To keep an underwater vehicle upright we want at least 0.85 kg hung as low as possible inside its dry hull.

It hangs under a 2 mm sheet floor whose underside is 66 below the hull's axis. Two M5 screws come down through the floor on the centre line, 52 apart along the hull. Measured from the midpoint between them, the floor runs 60 forward and 163 aft.

On its way in, the loaded floor slides through a ring of 188 bore, past a leak sensor that stands 5 up from the bottom of that bore. The weight must clear both. Expect a 2 g snatch and some condensation. Twenty are needed yearly.

Steel is dense enough for this room, cheap, and takes a thread directly. A sawn bar with two tapped holes does the job.

The block is 60 x 100 x 20, which is 120 cm³ and 0.94 kg. Its underside lies 86 below the axis, and the sensor's top is at 89, so it passes with 3 mm. The lower corners are √(30² + 86²) = 91 from the axis, inside the ring's 94. A thicker block would soon meet the sensor, so the mass comes from length.

The M5 threads are 10 deep and blind. A 2 g snatch loads the two screws with only 18 N. Zinc plating deals with the condensation.

CAD program (build123d, mm):

```python
"""Keel weight. Origin: midway between the screws, on the top face, which lies 66 below the hull's axis; y along the hull, z up."""

from collections import namedtuple
from build123d import *

KEEL_W = 60
KEEL_T = 20
KEEL_L = 100
KEEL_SCREWS = (-26, 26)
PITCH = {2: 0.4, 2.5: 0.45, 3: 0.5, 4: 0.7, 5: 0.8, 8: 1.25, 10: 1.5, 12: 1.75, 20: 2.5}
Z = Vector(0, 0, 1)
Drilled = namedtuple("Drilled", "at along d depth tap thread pitch sink ream", defaults=(0, 0, 0, 0, 0))


def facing(at, way):
    """A place whose z points that way."""
    return Plane(origin=at, z_dir=way).location


def tapped(at, along, m, thread, pitch=0, through=False):
    """A blind hole is drilled 1.5 pitches and a little past its thread."""
    pitch = pitch or PITCH[m]
    return Drilled(Vector(at), Vector(along), round(m - pitch + 0.01, 1), thread if through else round(thread + 1.5 * pitch + 0.1, 1), m, thread, pitch)


def rod(at, along, r, length):
    return Solid.make_cylinder(r, length, Plane(origin=at, z_dir=along))


def drill(holes):
    """Takes these holes out of the piece that is being built. Each starts 0.5 clear of its face."""
    bores = [rod(h.at - h.along * 0.5, h.along, (h.ream or h.d) / 2, h.depth + 0.5) for h in holes]
    threads = [rod(h.at - h.along * 0.5, h.along, h.tap / 2, h.thread + 0.5) for h in holes if h.tap]
    sinks = [facing(h.at - h.along * 0.5, h.along) * Rot(0, 0, 30) * Solid.make_cone(h.sink / 2 + 0.5, 0.5, h.sink / 2) for h in holes if h.sink]
    for cuts in filter(None, (bores, threads, sinks)):
        add(cuts, mode=Mode.SUBTRACT)


KEEL_HOLES = [tapped((0, y, 0), -Z, 5, 10) for y in KEEL_SCREWS]

with BuildPart() as weight:
    Box(KEEL_W, KEEL_L, KEEL_T, align=(Align.CENTER, Align.CENTER, Align.MAX))
    drill(KEEL_HOLES)

result = weight.part
```
